A tension spring pulls a robot's drive axle down onto the floor. This part holds the spring's fixed end off the frame's guide plate.

The plate is aluminium, 10 mm thick, with an M5 thread through it at the anchor's place. Taking the plate's outer face as zero, the spring's centreline must lie at 10 mm, parallel to the plate. The hook is of 1.8 mm hard spring wire and loops round the anchor. The wheel turns at 21 mm, and whatever holds the anchor must also stay inside that.

The spring pulls with 57 N at rest and 83 N when the axle is fully up. The hook rocks a little at every bump and must not walk off. Indoor air, some damp from floor cleaning. Yearly number: 80.

A hard wire hook that rocks under 83 N would wear into aluminium, so the anchor is steel. Free-cutting bar turns quickly, and zinc plating deals with the damp.

It is a plain sleeve, 12 mm across and 13 mm long, with a 5.5 mm bore for an M5 screw into the plate. The screw's 5 mm head then ends at 18 mm, 3 mm short of the wheel.

A groove 3 mm wide and 9 mm across, centred 10 mm from the plate, keeps the hook on the spring's line. A 1.5 mm collar remains outside it, and 1.75 mm of wall under it.

The pull tries to tilt the sleeve with 83 × 10 = 830 N mm. About 830 / 5.5 = 150 N of clamping keeps it from tipping over, and an M5 gives many times that. Both ends have 0.5 mm chamfers.

CAD program (CadQuery, mm):

```python
"""Spring anchor."""

import cadquery as cq

MOTOR_PLATE_X = 86
MOTOR_PLATE_T = 6
RAIL_H = 13
RAIL_W, RAIL_PLAY = 12, 0.3
RAIL_SEAT = (RAIL_W + RAIL_PLAY, 1, 46)  # a rail's seat, milled into the guide plate's inner face: width, depth, and where its round end begins
GUIDE_T = 10
SPRING_X = 124
SLEEVE_D, SLEEVE_END, SLEEVE_GROOVE = 12, 127, (9, 3)
CLEAR = {3: 3.4, 4: 4.5, 5: 5.5, 6: 6.6}
CARRIAGE_X = MOTOR_PLATE_X + MOTOR_PLATE_T
RAIL_X = CARRIAGE_X + RAIL_H
GUIDE_X = RAIL_X - RAIL_SEAT[1]
start = GUIDE_X + GUIDE_T

groove = (
    cq.Workplane("XY")
    .workplane(offset=SPRING_X - start)
    .circle(SLEEVE_D)
    .circle(SLEEVE_GROOVE[0] / 2)
    .extrude(SLEEVE_GROOVE[1] / 2, both=True)
)

result = (
    cq.Workplane("XY")
    .circle(SLEEVE_D / 2)
    .extrude(SLEEVE_END - start)
    .edges("%CIRCLE")
    .chamfer(0.5)
    .cut(groove)
    .faces(">Z")
    .workplane()
    .hole(CLEAR[5])
)
```
